Between a robot arm's motor and its endoscope lies a sterile adapter, in which a coupling disc floats. This part closes the adapter's top, keeps the disc in and guides the endoscope's tip. Datum: endoscope axis; x toward the disc.

- The adapter's top is round, 48 mm across, centred at x = 13.1. The endoscope's case sits 1.2 mm above it.
- Disc centred at x = 13.75: body 9 mm, flange 10.4 mm. The flange lies 0.3 mm below the adapter's top, in a pocket 11 mm across; the body must rise through and shift 0.25 mm sideways.
- A funnel in the adapter is 14.4 mm across at its top. The endoscope is 9.96 mm and is put in by hand.
- Two latch ears rise at the sides, 13.6 mm wide, centred at x = 13. Their lugs reach in to y = ±19.3, and this part is lowered past them.
- Steamed; no pockets that hold fluid.
- 20 a year.

This is a thin lid with two holes and two notches, and the 1.2 mm between adapter and case is its whole thickness. At 20 a year I print it in PA12 and seal it with an epoxy coat that bears steam. It is glued to the adapter round its full face.

The disc's hole is 9.5 mm. That gives the 9 mm body its 0.25 mm of float, and still overlaps the 10.4 mm flange by 0.45 mm all round when the disc is centred. Its upper edge has a 0.3 mm lead-in for the mating coupling.

The funnel carries on from the adapter's 14.4 mm and opens to 16.2 mm, so a tip up to 3 mm off centre still finds its way. Between funnel and disc hole only 0.6 mm is left at the top face, widening to 1.8 mm below. I accept that, as the adapter backs 1.05 mm of the 1.8 mm; the other 0.75 mm overhangs the flange's pocket.

Notches 14 mm wide, cut in to y = ±19.1, let the plate drop past the ears and lugs.

As drawn, the notches miss a need. The ears' inner faces stand at y = ±20.5, so a well 1.4 mm wide and 1.2 mm deep is left in front of each ear, and it holds fluid. Once the plate is glued on, both wells and the slits beside the ears must be filled with epoxy that bears steam, flush with the plate's top and no higher, as the case sits there. The flange's pocket opens only by the 0.25 mm round the disc's body. Whether it dries through that gap after steaming is still to be tried.

The model, in build123d:

```python
"""Scope adapter plate. The origin lies on the endoscope's axis, 17.6 mm below the adapter's top."""

import math
from collections import namedtuple
from build123d import *

DOWN = (0, 0, -1)


def spots(pattern, x=None, y=None, z=None):
    """A flat pattern laid on the plane at that x, y or z."""
    return [(x, a, b) if x is not None else (a, y, b) if y is not None else (a, b, z) for a, b in pattern]


DRIVE_ROWS = [(-54, -11, 14, 17, 9.5), (-49, -12, 18.5, 20.5, 10), (-32, -12, 26, 27, 11), (-7, -12, 30, 31, 11), (44, -12, 30, 34, 9)]  # z, rear, front, half width, corner radius
SCOPE_NOSE_ROWS, SCOPE_ROWS = [(-91, 0, 9.5), (-85, 1, 10.5), (-73, 4, 15.5), (-57, 9.5, 20), (-39, 12.5, 21.5)], [(-39, 12.5, 22), (57, 13.5, 25.5)]  # z, centre, radius
PLATE_Z = 17.6
SEAT_Z = 18.8
MODULE = 0.5
WHEEL_TEETH = 33
PINION_TEETH = 22
GEAR_CENTRES, MOTOR_ANGLES = MODULE * (WHEEL_TEETH + PINION_TEETH) / 2, (-31, 31, 93, -93)  # the first is the disc's x; the angles are for another tool
COUPLING = 9
TONGUE_LEAD = 0.3  # lead-in at the top of the disc's hole
LATCH_HALF = 7
LATCH_BITE = 0.9
Kit = namedtuple("Kit", "nose top middle bore sleeve ring motors latch posts index")  # used here: middle, the ears' x; motors, the disc's place; latch, y of the ears' inner faces
INSTRUMENT = Kit(DRIVE_ROWS[0][0], DRIVE_ROWS[-1][0], 9, 8.6, 12, 8.1, [tuple(Vector(GEAR_CENTRES, 0).rotate(Axis.Z, a))[:2] for a in MOTOR_ANGLES], 29.5, [(-4.3, 23), (-4.3, -23), (22.5, 0)], (-9.2, 0))
ENDOSCOPE = Kit(SCOPE_NOSE_ROWS[0][0], SCOPE_ROWS[-1][0], 13, 10.6, 14, 10.1, [(GEAR_CENTRES, 0)], 20.5, [(4.5, 13), (4.5, -13), (24.5, 0)], (5, 8.8))


def facing(point, way):
    """A place whose z points against the way in which a drill or screw goes."""
    return Plane(point, z_dir=-Vector(way)).location


def wrapped(wheels):
    """The outline of a band laid anticlockwise round wheels (x, y, r). It passes a wheel with a negative r on the hollow side."""
    runs, edges = [], []
    for (ax, ay, ar), (bx, by, br) in zip(wheels, [*wheels[1:], wheels[0]]):
        a = math.atan2(by - ay, bx - ax) - math.asin((br - ar) / math.hypot(bx - ax, by - ay))
        out = Vector(math.sin(a), -math.cos(a))
        runs.append((Vector(ax, ay) + out * ar, Vector(bx, by) + out * br, Vector(math.cos(a), math.sin(a))))
    for (start, end, way), after in zip(runs, [*runs[1:], runs[0]]):
        edges.append(Edge.make_line(start, end))
        if (after[0] - end).length > 1e-6:
            edges.append(Edge.make_tangent_arc(end, way, after[0]))
    return Face(Wire(edges))


def rounded(corners):
    """A polygon of corners (x, y) or (x, y, radius). A corner (x, y, radius, "eye") is a circle about that point."""
    if sum(a[0] * b[1] - b[0] * a[1] for a, b in zip(corners, [*corners[1:], corners[0]])) < 0:
        corners = corners[::-1]
    wheels = []
    for before, here, after in zip([corners[-1], *corners], corners, [*corners[1:], corners[0]]):
        at, r = Vector(*here[:2]), here[2] if len(here) > 2 else 0
        if len(here) == 4 or not r:
            wheels.append((at.X, at.Y, r))
            continue
        a, b = (Vector(*before[:2]) - at).normalized(), (Vector(*after[:2]) - at).normalized()
        centre = at + (a + b).normalized() * (r / math.sin(math.acos(a.dot(b)) / 2))
        wheels.append((centre.X, centre.Y, math.copysign(r, b.cross(a).Z)))
    return wrapped(wheels)


def chamfered(section):
    """The points of a turned section; a third number breaks that corner."""
    points = []
    for before, here, after in zip([section[-1], *section], section, [*section[1:], section[0]]):
        at = Vector(*here[:2])
        points += [tuple(at + (Vector(*p[:2]) - at).normalized() * here[2])[:2] for p in (before, after)] if len(here) > 2 else [here]
    return points


def half_section(section):
    return Face(Wire.make_polygon([(r, 0, z) for r, z in chamfered(section)]))


def oblong(a0, a1, b0, b1, r=0):
    return rounded([(a0, b0, r), (a1, b0, r), (a1, b1, r), (a0, b1, r)])


def disc(a, b, r):
    return Face(Wire.make_circle(r, Plane((a, b, 0))))


Bore = namedtuple("Bore", "kind at way d depth through pitch head sink")
BORES = []  # the holes of the piece last drawn, for its drawing's hole table


def bore(kind, points, way, section, d, depth, through, pitch=None, head=None, sink=0):
    BORES.extend(Bore(kind, tuple(p), way, d, depth, through, pitch, head, sink) for p in points)
    cutter = Solid.revolve(half_section([(0, 0), *section, (0, section[-1][1] - (0 if through or kind == "seat" else 0.182 * 2 * section[-1][0]))]), 360, Axis.Z)
    with Locations(*[facing(p, way) for p in points]):
        add(cutter, mode=Mode.SUBTRACT)


def seat(points, way, d, depth, through=False, lead=0.4):
    """A reamed or bored seat with its lead-in."""
    bore("seat", points, way, [(d / 2 + lead, 0), (d / 2, -lead), (d / 2, -depth)][not lead:], d, depth, through, sink=lead)


def evened(rows, count=18):
    """Rows at even steps, on curves that pass through the given ones and never overshoot them."""
    steps = [math.hypot(b[0] - a[0], max(abs(v - u) for u, v in zip(a[1:], b[1:]))) for a, b in zip(rows, rows[1:])]
    rates = [[(v - u) / h for u, v in zip(a, b)] for a, b, h in zip(rows, rows[1:], steps)]
    slopes = [rates[0], *([2 * p * q / (p + q) if p * q > 0 else 0 for p, q in zip(a, b)] for a, b in zip(rates, rates[1:])), rates[-1]]
    for i in range(count):
        s, k = i * sum(steps) / (count - 1), 0
        while k < len(steps) - 1 and s > steps[k]:
            s, k = s - steps[k], k + 1
        t, h = s / steps[k], steps[k]
        yield [(1 + 2 * t) * (1 - t) ** 2 * a + t * (1 - t) ** 2 * h * p + t * t * (3 - 2 * t) * b + t * t * (t - 1) * h * q for a, b, p, q in zip(rows[k], rows[k + 1], slopes[k], slopes[k + 1])]


def drive_section(row, less=0):
    _, rear, front, half, r = row
    return oblong(rear + less, front - less, less - half, half - less, max(r - less, 1))


def scope_section(row, less=0):
    return disc(row[1], 0, row[2] - less)


def lofted(section, rows, less=0):
    return Solid.make_loft([(Plane.XY.offset(row[0]) * section(row, less)).outer_wire() for row in rows])


def storey(kit, low, high, less=0):
    """What lies between two heights of the one smooth body that motor pack, adapter and tool make."""
    body = lofted(drive_section, evened(DRIVE_ROWS, 12), less) if kit is INSTRUMENT else lofted(scope_section, SCOPE_ROWS, less)
    return body & Solid.make_box(200, 200, high - low, Plane((-100, -100, low)))


def beside_latch(kit, hand, inner, half, low, high):
    """The room from that far outside the ear's inner face, outward."""
    y = sorted((hand * (kit.latch + inner), hand * 50))
    return Solid.make_box(2 * half, y[1] - y[0], high - low, Plane((kit.middle - half, y[0], low)))


kit = ENDOSCOPE

with BuildPart() as part:
    add(storey(kit, PLATE_Z, SEAT_Z))
    add([beside_latch(kit, hand, -0.5 - LATCH_BITE, LATCH_HALF, PLATE_Z, SEAT_Z) for hand in (1, -1)], mode=Mode.SUBTRACT)
    revolve(half_section([(0, PLATE_Z), (7.2, PLATE_Z), (8.1, SEAT_Z), (0, SEAT_Z)]), Axis.Z, mode=Mode.SUBTRACT)
    seat(spots(kit.motors, z=SEAT_Z), DOWN, COUPLING + 0.5, SEAT_Z - PLATE_Z, through=True, lead=TONGUE_LEAD)

result = part.part
```
